This flat washer lies between a return spring and the shoulder inside a tapping spindle. Spring and spindle turn at different speeds whenever the tap idles or backs out, up to 5,500 rpm apart for a few seconds.

- Spindle bore 8.5 mm. The steel shoulder has a 4.4 mm hole.
- A fixed rod, 3.98 mm in diameter, runs through the middle.
- Spring: 6.4 mm outside, 5.0 mm inside, 38.5 mm free, 0.695 N/mm.
- Washer and spring together fill 32 mm at rest, and the space shortens by 12.65 mm in use.
- Spring force: at least 5 N at rest, no more than 15 N at the end.
- Greased; 1,500 a year.

Without a bearing layer the spring's wire end would scrape on the steel shoulder. A bronze ring in CuSn12 takes the sliding. At the highest spring force its 8.2 mm outside and the shoulder's 4.4 mm hole leave 38 mm² of contact, or 0.37 MPa.

Thickness also sets the spring's preload. For 5 N at rest it must be at least 0.7 mm, and for 15 N at the end no more than 2.4 mm. I take 1 mm, which gives 0.695 × 7.5 = 5.2 N and 0.695 × 20.15 = 14.0 N.

The 4.2 mm bore clears the rod by 0.11 mm a side, and the outside clears the spindle by 0.15 mm, so the washer can creep round freely. It is turned and parted from bar, with two plain faces.

The model, in build123d:

```python
"""Spring washer."""

from build123d import *

SHIM_BORE = 4.2
SHIM_D = 8.2
SHIM_T = 1


def section(outside, inside=None):
    """Half section of a turned piece, solid if it has no inside."""
    rows = outside + (inside or [(0, outside[0][1]), (0, outside[-1][1])])[::-1]
    with BuildSketch(Plane.XZ) as half:
        Polygon(*[(d / 2, z) for d, z, *_ in rows], align=None)
        for d, z, size in [row for row in rows if len(row) == 3]:
            chamfer(half.vertices().sort_by_distance((d / 2, z, 0))[0], size)
    return half.sketch


def band(d, start, end, other):
    """Half section of a plain ring or groove between two diameters."""
    return section([(max(d, other), start), (max(d, other), end)], [(min(d, other), start), (min(d, other), end)])


bore = SHIM_BORE
d = SHIM_D
length = SHIM_T

with BuildPart() as ring:
    revolve(band(bore, 0, length, d))

result = ring.part
```
